On a coin-eating toy, a coin starts the motor by bridging two metal plates on a wooden tray. Something has to show a child where the coin goes and keep it there. All positions are from the middle of the gap between the plates.
- Plates: 2 mm gap, 10 wide, 0.4 thick, so their front edge is 5 ahead. Two screws hold each plate on the tray, 13.5 and 23.5 to the side, with heads 5 across and 1.4 high. Each plate also has free screw holes 18.5 to the side, and 28.5 to the side and 2.5 ahead.
- Tray: 41 wide at its front edge, which is 17 ahead, with 4.5 corners. Its screw holes, for 2.3 × 7 tapping screws with 5 heads, are 15.7 to each side and 8.5 ahead.
- Coins: 20 to 26 mm across, up to 8 g.
- At rest the tray slopes 6° down to the front. Lifted, it slopes 36° down to the rear, and the coin must slide off that way unhindered.
- 50,000 a year, handled by children.

The coin only needs a stop in front and some centring, and nothing behind it. That makes a flat plate with a round bay, laser-cut from 2.5 mm plywood and screwed on the tray.

The bay has a radius of 13 mm, centred 1.5 mm behind the gap. A 26 mm coin fits its outline exactly. A 20 mm coin pushed to the deepest point has its middle 1.5 mm ahead of the gap, and still covers both plates. The bay is less than a half circle, so it widens toward the rear and lets the coin go.

With the plates' screws 13.5 and 23.5 mm to the side, the guide does not stop the largest coins. The inner screw heads begin 11 mm from the middle, so a coin over 22 mm rides up on them. A 26 mm coin then tips back onto the tray's rear edge, 12.5 mm behind the gap, and its front edge rises to 3.3 mm above the tray, 0.8 mm over the guide. The tray's designer is therefore asked to move the plates' screws and their holes in the tray to the plates' free holes: 18.5 mm to each side, and 28.5 mm to each side and 2.5 mm ahead. The heads then begin 16 mm from the middle, 3 mm clear of a 26 mm coin in the bay, and every coin lies flat behind the stop. The guide suits both the tray and the moved screws: the nearest head stays 2.7 mm behind it.

The plate is 41 × 11.8 mm. Its front is flush with the tray, and its rear edge stops 0.2 mm short of the metal plates, so it lies flat. At its deepest the bay leaves 5.5 mm of wood. Front corners match the tray's 4.5 mm; the rear ones, at the bay too, have 2 mm. The screws pass through 2.4 mm holes.

The part in build123d (millimetres):

```python
"""Coin guide."""

from build123d import *

T = 2.5  # basswood plywood, as sold for model kits
CLEAR = 2.4  # holes that a screw passes
TRAY_FRONT = 17
LIP_W = 41
LIP_R = 4.5
GUIDE_DEPTH = 11.8
GUIDE_R = 2
GUIDE_SCREW = (15.7, -8.5)
SEAT_R = 13  # centres the coin over the gap between the contacts
SEAT_Y = 1.5


def holes(places, d):
    with Locations(*places):
        Circle(d / 2, mode=Mode.SUBTRACT)


def pair(x, y):
    return [(-x, y), (x, y)]


with BuildPart() as guide:
    with BuildSketch() as outline:
        with Locations((0, GUIDE_DEPTH / 2 - TRAY_FRONT)):
            Rectangle(LIP_W, GUIDE_DEPTH)
        holes([(0, SEAT_Y)], 2 * SEAT_R)
        fillet(outline.vertices().group_by(Axis.Y)[-1], GUIDE_R)
        fillet(outline.vertices().group_by(Axis.Y)[0], LIP_R)
        holes(pair(*GUIDE_SCREW), CLEAR)
    extrude(amount=T)

result = guide.part
```
